A circuit board sits on the outside of a robot's wheel, where walls and stairs hit it. Design the lower half of its box. Datum: metal hub plate's face z = 0, wheel axis at the centre.

- Board: 27 × 40, corner radius 8, 1.6 thick, underside at z = 3; 2.2 mm screws at (±9.5, 0); free holes Ø4.6 at (−5.5, −7) and (5.5, 7).
- Upper half: 36 × 56, meets this one at z = 5.6; inside of its roof at z = 8.1. Four M2.5 screws at (±14, ±24) pass both halves into the plate.
- Plate: 3 thick, with a central slot 27 × 8.
- Two feeds, 1.6 thick, rise through the slot; two servo leads arrive from the sides. All four enter at the seam: the feeds at x = 2.5 in the +y end and x = −2.5 in the −y end, the servo leads at y = 9 in the −x side and y = −9 in the +x side.
- Seam seal: foam ring 2.5 wide, 2 thick, in each half.
- Knocks: 2.5 kN flat, 240 N sideways. No load through the board.
- Rain and mud. 60 a year.

Knocks must go round the board and water must stay out, so the piece is a tray with a whole floor and a hard rim. It is sintered in PA12, which forms the grooves and pegs without a tool.

The rim meets the upper half outside the foam. On its 430 mm² of contact, 2.5 kN makes 6 MPa. Two 4 mm posts pass through the board's free holes and end 0.2 mm under the roof, so a dented roof lands on them first.

Two 7.4 mm spigots stand in the ends of the plate's slot, with 0.3 mm of play. The M2.5 screws have only 0.2 mm in their 2.9 mm holes, so they meet a side knock first, at 60 N and 18 MPa in shear each if all four share it. Behind them stand the spigots, at 6 MPa in shear if one bears alone. The board's screws end blind in them, with 1.1 mm left below, so they open no path for water. Pegs round the four M2.5 holes locate the upper half.

The foam's seat is 1.4 mm deep, which squeezes the 2 mm ring by 30%. The feeds leave the slot in grooves 1.8 mm deep under the floor, where 1.2 mm remains, and turn in at the seam through shallow notches.

The model, in CadQuery:

```python
"""Board frame. A tray with a shut floor. Its rim and posts lead a knock on the cap past the board, into the hub plate."""

import math
import cadquery as cq

HEXAGON_T = 3
SERVO_LEAD = (-24, 9)
BOARD_T = 1.6
HUB_BLOCK = (36, 56)
HUB_BLOCK_R = 4
HUB_BLOCK_H = 10.5
HUB_BOARD_SCREWS = [(x, y) for x in (-14, 14) for y in (-24, 24)]
FRAME_FLOOR, BOARD_CAP_ROOF, BLOCK_PLAY = 3, 2.4, 0.3
HUB_BOARD, HUB_BOARD_R, HUB_BOARD_HOLES = (27, 40), 8, [(-9.5, 0), (9.5, 0)]
HUB_PLUGS = {"feed": (2.5, 14), "servo": (-7.3, SERVO_LEAD[1])}
FRAME_H = FRAME_FLOOR + BOARD_T + 1
BOARD_GASKET_W = 2.5
BOARD_GASKET_SEAT = 1.4
LEAD_NOTCH, FEED_GROOVE, FEED_WAY = (4.6, 2), (3.2, 1.8), [(-1, -1.2), (-8, 14), (-8, 37)]  # a feed runs out under the frame's shut floor, and turns back in at the seam
ROOF_POSTS, ROOF_POST_D, ROOF_POST_GAP = [(-5.5, -7), (5.5, 7)], 4, 0.2  # they pass through the board and back the cap's roof
CAP_PEG_D, CAP_PEG_H = 4.7, 1.5  # round each screw a peg locates the cap
PLUG_WAY, FRAME_PILOT_DEPTH = (27, 8), 4.9  # the plate's slot passes the feeds' plugs, and then takes the frame's two spigots, in which the board's screws end blind
LEAD_IN = 0.4
PILOT = {2.2: 1.7, 2.9: 2.3, 4.2: 3.3}  # holes for thread-forming screws


def rounds(d, places, span):
    """Upright bosses or holes, between two heights."""
    return cq.Workplane("XY", origin=(0, 0, span[0])).pushPoints(places).circle(d / 2).extrude(span[1] - span[0])


def round_board(more, z, height):
    """The hub board's outline, grown by so much a side, as a solid."""
    x, y = [side + 2 * more for side in HUB_BOARD]
    return cq.Workplane("XY", origin=(0, 0, z)).rect(x, y).extrude(height).edges("|Z").fillet(HUB_BOARD_R + more)


def block_seam(body, z, way):
    """Sinks a gasket's seat in one half of the block, and notches the rim outside it for the four leads."""
    body = body.cut(round_board(2 * BLOCK_PLAY + BOARD_GASKET_W, z, way * BOARD_GASKET_SEAT))
    width, depth = LEAD_NOTCH[0], way * LEAD_NOTCH[1] / 2
    x, y = HUB_PLUGS["feed"][0], HUB_PLUGS["servo"][1]
    seam = cq.Workplane("XY", origin=(0, 0, z))
    ends = seam.pushPoints([(s * x, s * HUB_BLOCK[1] / 2) for s in (-1, 1)]).rect(width, HUB_BLOCK[1]).extrude(depth)
    sides = seam.pushPoints([(-s * HUB_BLOCK[0] / 2, s * y) for s in (-1, 1)]).rect(HUB_BLOCK[0], width).extrude(depth)
    return body.cut(ends).cut(sides)


post_top, peg_top = HUB_BLOCK_H - BOARD_CAP_ROOF - ROOF_POST_GAP, FRAME_H + CAP_PEG_H

frame = cq.Workplane("XY").rect(*HUB_BLOCK).extrude(FRAME_H).edges("|Z").fillet(HUB_BLOCK_R)
frame = frame.cut(round_board(BLOCK_PLAY, FRAME_FLOOR, FRAME_H))
frame = block_seam(frame, FRAME_H, -1)

frame = (
    frame
    .union(rounds(PLUG_WAY[1] - 2 * BLOCK_PLAY, HUB_BOARD_HOLES, (-HEXAGON_T, 0)))
    .faces("<Z").edges().chamfer(LEAD_IN)
    .union(rounds(CAP_PEG_D, HUB_BOARD_SCREWS, (FRAME_H, peg_top)))
    .faces(">Z").edges().chamfer(LEAD_IN)
    .union(rounds(ROOF_POST_D, ROOF_POSTS, (FRAME_FLOOR, post_top)))
    .faces(">Z").edges().chamfer(LEAD_IN)
)

for a, b in zip(FEED_WAY, FEED_WAY[1:]):
    angle = math.degrees(math.atan2(b[1] - a[1], b[0] - a[0]))
    for s in (-1, 1):
        groove = (
            cq.Workplane("XY")
            .center(s * (a[0] + b[0]) / 2, s * (a[1] + b[1]) / 2)
            .slot2D(math.dist(a, b) + FEED_GROOVE[0], FEED_GROOVE[0], angle)
            .extrude(FEED_GROOVE[1])
        )
        frame = frame.cut(groove)

frame = frame.cut(rounds(2.9, HUB_BOARD_SCREWS, (0, peg_top)))
frame = frame.cut(rounds(PILOT[2.2], HUB_BOARD_HOLES, (FRAME_FLOOR - FRAME_PILOT_DEPTH, FRAME_FLOOR)))

result = frame
```
